This body-side half shell closes a toy robot's forearm once elbow and thumb lie in the other half.

Datum: elbow axis in the seam plane, elbow bent; wrist axis at (21.2, 19.3) mm.

- The outer half has a 7.24 mm pin at the elbow, 7.6 mm past the seam, and a 3.8 mm dowel at (38.7, 6.1), 2.5 mm past it.
- At the wrist it has a 6.24 mm spigot, 1.1 mm past the seam, with a 6 × 1.5 O-ring and a pilot hole for a 2.6 × 8 screw.
- Across the seam, half on each side, turn the upper arm's ring, 10 mm thick and 15.4 mm across, with a lug out to 10.3 mm radius, and the thumb's knuckle, 8 mm thick and 16.8 mm across.
- The forearm must stop the lug when the elbow has opened 60°, and the knuckle when the thumb has opened 35°.
- The screw's 4.9 mm head must lie out of reach.
- The two halves are solvent cemented along their rims.
- A 70 N sideways pull at the claw must not open the forearm.

This half is the receiving side: it must grip the pin, take the screw and add nothing that blocks closing.

At the elbow a boss holds a socket 7.19 mm across at its mouth and 2.65 mm deep. It begins 5.15 mm from the seam, beyond the ring's room. The pin has tapered to 7.13 mm there, so it enters with 0.06 mm to spare, which leaves a film for cement, and stops 0.2 mm short of the bottom. It is held over 2.45 mm, of which the last 0.7 mm is its narrower tip. The barrel is 9.6 mm deep here to give that length. The bond keeps the fork from spreading: 70 N at the claw, 39 mm from the elbow, pries across the ring's 15.4 mm with about 180 N, which is 4.6 MPa on the 39 mm² round the pin's full part. That is about a fifth of what ABS itself bears in shear, but the cement must fill the gap all round.

At the wrist a post meets the spigot 1.1 mm from the seam and traps the thumb's O-ring. The screw's head sits on a 1.8 mm floor at the bottom of a narrow 5.4 mm well, deep in the 11.5 mm barrel.

A tube in the jaw takes the dowel, with a lead-in so that the claw closes true. A block in the forearm stops the elbow's lug, and what stays of the wrist barrel's wall stops the thumb. The shell is ABS, 1.8 mm thick, and pulls straight off the seam, so no side core is needed.

CAD program (CadQuery, mm):

```python
"""Right forearm inner."""

import math
import cadquery as cq

LIMB_WALL = 1.8
RIB = 1.2
SHELL_DRAFT, DRAFT, PIN_DRAFT = 1.5, 0.7, 0.55
PLAY = 0.15  # on the radius of a journal
FAR = 45  # above every shell
WRIST = (21.2, 19.3)  # from the elbow's axis, in the seam plane
ELBOW_RANGE = 60
SHELL_SCREW_D = 2.6
WELL_BORE = 5.8
WELL_FLOOR = 1.8
DOWEL_D, DOWEL_WALL = 3.8, 0.9  # hollow
FOREARM, FOREARM_ANGLE = ((-2, -10.5, 7.2, 6.8, 2.5), (10, -11.8, 9, 8, 2.5), (22, -13.6, 10.9, 8.8, 2.6), (37, -14, 10.9, 8.6, 2.6)), 21
ELBOW_R, ELBOW_IN, ELBOW_MITRE, ELBOW_BACK = 7.9, 9.6, 76, 180
TONGUE_HALF = 5
ELBOW_PIN_R = 3.62
PIVOT_R = 3.12
RING_SQUEEZED = 1.15
ELBOW_LUG = (-30, -18, -1)
ELBOW_LUG_R = 10.3
ELBOW_LUG_GAP, ELBOW_GUSSET_L = 0.3, 7
WRIST_R, WRIST_IN, KNUCKLE_HALF = 8.6, 11.5, 4
ELBOW_SLOT_END, WRIST_STOP = 320, (240, 300)
CLAW_HALF = 10
JAW = ((-2, -3), (4.6, -15.4, 5), (14.5, -20.2, 14), (27.5, -16, 15), (33.4, 1.9, 2), (25, 14.9, 1.1), (19.5, 8.5, 1.1), (24.2, 1.5, 8), (18, -8, 7.5), (9, -6.6, 7), (4, 0))
JAW_DOWEL = (17.5, -13.2)
RING_SEAT_R = PIVOT_R + RING_SQUEEZED


def tan(degrees):
    return math.tan(math.radians(degrees))


def polar(r, degrees):
    return r * math.cos(math.radians(degrees)), r * math.sin(math.radians(degrees))


def turns(points):
    """Each corner (x, y, radius) of an outline, with the ways to its neighbours."""
    spots = [cq.Vector(p[0], p[1], 0) for p in points]
    for k, p in enumerate(points):
        yield spots[k], (spots[k - 1] - spots[k]).normalized(), (spots[(k + 1) % len(spots)] - spots[k]).normalized(), p[2] if len(p) > 2 else 0


def inset(points, by):
    """The outline drawn in all round."""
    hand = math.copysign(1, sum(a[0] * b[1] - a[1] * b[0] for a, b in zip(points, (*points[1:], points[0]))))
    out = []
    for spot, back, on, r in turns(points):
        a, b = cq.Vector(back.y, -back.x, 0) * hand, cq.Vector(-on.y, on.x, 0) * hand
        moved = spot + (a + b) * (by / (1 + a.dot(b)))
        out.append((moved.x, moved.y, r and max(r - by * math.copysign(1, on.cross(back).z * hand), 0.2)))
    return out


def outline(points, plane="XY", z=0):
    """A closed wire through corners (x, y) or (x, y, radius)."""
    path = cq.Workplane(plane).workplane(offset=z)
    for k, (spot, back, on, r) in enumerate(turns(points)):
        half = back.getAngle(on) / 2
        a, b = (spot + way * (r / math.tan(half)) for way in (back, on))
        path = path.lineTo(a.x, a.y) if k else path.moveTo(a.x, a.y)
        if r:
            middle = spot + (back + on).normalized() * (r / math.sin(half) - r)
            path = path.threePointArc((middle.x, middle.y), (b.x, b.y))
    return path.close()


def prism(points, z0, z1, draft=DRAFT):
    """The outline at z0, narrowing by its draft toward z1 (widening, if that is negative)."""
    end = inset(points, abs(z1 - z0) * tan(draft))
    return cq.Workplane(obj=cq.Solid.makeLoft([outline(points, z=z0).val(), outline(end, z=z1).val()], True))


def turned(profile):
    """A body of revolution about Z from corners (radius, z) or (radius, z, corner radius)."""
    return outline(profile, "XZ").revolve(360, (0, 0, 0), (0, 1, 0))


def peg(at, d, z0, z1, draft=DRAFT):
    """A round peg, d across at z0."""
    return turned(((0, z0), (d / 2, z0), (d / 2 - abs(z1 - z0) * tan(draft), z1), (0, z1))).translate((*at, 0))


def drum(r, h, edge, wall=0, foot=0):
    """A barrel that stands on the parting plane, with a round edge."""
    top = r - wall - h * tan(SHELL_DRAFT)
    return turned(((0, -foot), (r - wall, -foot), (top, h - wall, max(edge - wall, 0.4)), (0, h - wall)))


def sector(r, start, end):
    """A fan about the origin that reaches past the radius r."""
    return (0, 0), *(polar(1.5 * r, start + (end - start) * k / 4) for k in range(5))


def even(rows, count=18):
    """Rows at even steps, on curves that pass through the given ones and never overshoot them."""
    steps = [math.hypot(b[0] - a[0], max(abs(v - u) for u, v in zip(a[1:4], b[1:4]))) for a, b in zip(rows, rows[1:])]
    rates = [[(v - u) / h for u, v in zip(a, b)] for a, b, h in zip(rows, rows[1:], steps)]
    slopes = [rates[0], *([2 * p * q / (p + q) if p * q > 0 else 0 for p, q in zip(a, b)] for a, b in zip(rates, rates[1:])), rates[-1]]
    out, count = [], min(count, 2 * len(rows) - 1)
    for i in range(count):
        s, k = i * sum(steps) / (count - 1), 0
        while k < len(steps) - 1 and s > steps[k]:
            s, k = s - steps[k], k + 1
        t, h = s / steps[k], steps[k]
        out.append([(1 + 2 * t) * (1 - t) ** 2 * a + t * (1 - t) ** 2 * h * p + t * t * (3 - 2 * t) * b + t * t * (t - 1) * h * q
                    for a, b, p, q in zip(rows[k], rows[k + 1], slopes[k], slopes[k + 1])])
    return out


def laid(rows, wall):
    """Even rows of the surface that lies one wall inside, each with the slope that gives its draft."""
    rows, out = even(rows), []
    for k, (y, x0, x1, depth, n) in enumerate(rows):
        a, b = rows[max(k - 1, 0)], rows[min(k + 1, len(rows) - 1)]
        tilts = [math.atan2(grows, b[0] - a[0]) for grows in (a[1] - b[1], b[2] - a[2], b[3] - a[3])]
        shift = wall * math.sin(sum(tilts) / 3)
        left, right, top = ((wall - shift * math.sin(t)) / math.cos(t) for t in tilts)
        out.append((y + shift, x0 + left, x1 - right, depth - top, n, tan(SHELL_DRAFT) * min(1 / math.cos(max(map(abs, tilts[:2]))), 4)))
    return out


def arch(y, x0, x1, depth, n, slope, foot):
    """A section at y, from x0 over to x1. n: 2 is an ellipse, 3 full, 5 nearly square."""
    middle, half, high = (x0 + x1) / 2, (x1 - x0) / 2 + slope * foot, depth + foot
    lean, angles = slope * high, [k * math.pi / 400 for k in range(401)]
    rise = [math.sin(t) ** (2 / n) if 0 < k < 400 else 0 for k, t in enumerate(angles)]
    fine = [(middle + (half - lean * r) * math.copysign(abs(math.cos(t)) ** (2 / n), math.cos(t)), y, high * r - foot) for t, r in zip(angles, rise)]
    run = [0]
    for a, b in zip(fine, fine[1:]):
        run.append(run[-1] + math.dist(a, b))
    points, i = [fine[0]], 0
    for k in range(1, 14):
        s = run[-1] * k / 14
        while run[i + 1] <= s:
            i += 1
        points.append([a + (b - a) * (s - run[i]) / (run[i + 1] - run[i]) for a, b in zip(fine[i], fine[i + 1])])
    points.append(fine[-1])
    ways = [cq.Vector(-lean, 0, way * high).normalized() * (run[-1] / 14) for way in (1, -1)]
    curve = cq.Edge.makeSpline([cq.Vector(*p) for p in points], tangents=ways, parameters=list(range(15)), scale=False)
    return cq.Wire.assembleEdges([curve, cq.Edge.makeLine(cq.Vector(*fine[-1]), cq.Vector(*fine[0]))])


def hull(rows, wall=0, foot=0):
    """A sculpted half body along Y through rows (y, x0, x1, depth, fullness). With wall: what lies so far inside; foot: how far it passes the parting plane."""
    return cq.Workplane(obj=cq.Solid.makeLoft([arch(*row, foot) for row in laid(rows, wall)]))


def dowel(at, d=DOWEL_D):
    """A tube that is cored to the wall and takes the other half's dowel. It has a lead-in."""
    grows, r = FAR * tan(DRAFT), d / 2 + 0.05
    return turned(((r + 0.3, 0), (r + DOWEL_WALL, 0), (r + DOWEL_WALL + grows, FAR), (r - grows, FAR), (r, 0.4))).translate((*at, 0))


def jaw(wall=0, foot=0):
    form = prism(inset(JAW, wall), -foot, CLAW_HALF - wall, 1).translate((*WRIST, 0))
    return form if wall else form.faces(">Z").edges().fillet(0.8)


def forearm_tube(wall=0, foot=0):
    """The cone from the elbow's mitre to the wrist boss and the fixed jaw."""
    wx, wy = WRIST
    limit = ((0, 0), (0, -20), (wx + 20, -20), (wx + 20, wy - 13), (wx + 9, wy - 11), (wx, wy), (wx - 4, wy + 14), polar(30, ELBOW_MITRE - 0.3))
    cone = hull(FOREARM, wall, foot).rotate((0, 0, 0), (0, 0, 1), FOREARM_ANGLE - 90)
    return cone.intersect(prism(inset(limit, wall), -foot - 0.5, FAR / 3, 1))


def forearm_barrels(wall=0, foot=0):
    return [drum(ELBOW_R, ELBOW_IN, 1.6, wall, foot), drum(WRIST_R, WRIST_IN, 1.8, wall, foot).translate((*WRIST, 0))]


def forearm_slots():
    """The rooms in which the elbow's eye with its lug, and the thumb's knuckle, turn; what stays of the wrist barrel's wall is the thumb's stop."""
    slots = [((0, 0), ELBOW_R + 2.2, TONGUE_HALF + PLAY, ELBOW_BACK, ELBOW_SLOT_END),
             (WRIST, WRIST_R + 0.2, KNUCKLE_HALF + PLAY, WRIST_STOP[1], WRIST_STOP[0] + 360)]
    rooms = [peg((0, 0), 2 * (ELBOW_R + 0.15), -1, TONGUE_HALF + PLAY, PIN_DRAFT)]
    for at, r, h, start, end in slots:
        fan = prism(sector(r, start, end), -1, FAR / 3, PIN_DRAFT)
        rooms.append(peg((0, 0), 2 * r, -1, h, PIN_DRAFT).intersect(fan).translate((*at, 0)))
    return rooms


def wrist_bore():
    return peg(WRIST, WELL_BORE - 0.4, 1.1 + WELL_FLOOR, FAR, -1)


def forearm_room():
    """The hollow of the shell, around what stands in it."""
    room = (
        forearm_tube(LIMB_WALL, 1)
        .union(jaw(LIMB_WALL, 1))
        .cut(peg((0, 0), 2 * ELBOW_R - 0.7, -2, FAR, -PIN_DRAFT))
        .cut(peg(WRIST, 2 * WRIST_R - 0.7, -2, FAR, -PIN_DRAFT))
        .cut(dowel((WRIST[0] + JAW_DOWEL[0], WRIST[1] + JAW_DOWEL[1])))
    )
    # The block behind the mitre stops the elbow's lug, and a gusset beside the lug's path ties it to the wall
    stop, clear = ELBOW_LUG[2] + ELBOW_RANGE + 0.25, ELBOW_LUG_R + ELBOW_LUG_GAP
    block = (0, 0), (clear, 0), (clear, -ELBOW_GUSSET_L), (clear + RIB, -ELBOW_GUSSET_L), (clear + RIB, 0), polar(ELBOW_LUG_R + 5, ELBOW_MITRE - stop)
    room = room.cut(prism(block, -1.1, FAR / 3, -PIN_DRAFT).rotate((0, 0, 0), (0, 0, 1), stop))
    for barrel in forearm_barrels(LIMB_WALL, 1):
        room = room.union(barrel)
    return room


def forearm():
    land, socket_end = 2 * (RING_SEAT_R - PLAY), ELBOW_IN - LIMB_WALL
    half = forearm_tube().union(jaw())
    for barrel in forearm_barrels():
        half = half.union(barrel)
    half = half.cut(forearm_room())
    for slot in forearm_slots():
        half = half.cut(slot)
    # Pivots of elbow and thumb. The elbow's pin is cemented into the inner half's socket, and so ties the fork shut
    return (
        half.union(peg(WRIST, land, 1.1, WRIST_IN - 0.4, -PIN_DRAFT))
        .union(peg((0, 0), 2 * ELBOW_PIN_R + 2.6, TONGUE_HALF + PLAY, ELBOW_IN - 1, -DRAFT))
        .cut(peg((0, 0), 2 * ELBOW_PIN_R + 0.05, 0, socket_end, PIN_DRAFT))
        .cut(wrist_bore())
        .cut(peg(WRIST, SHELL_SCREW_D + 0.2, 0, 5, 0))
    )


half = forearm()

result = half.mirror("XY")
```
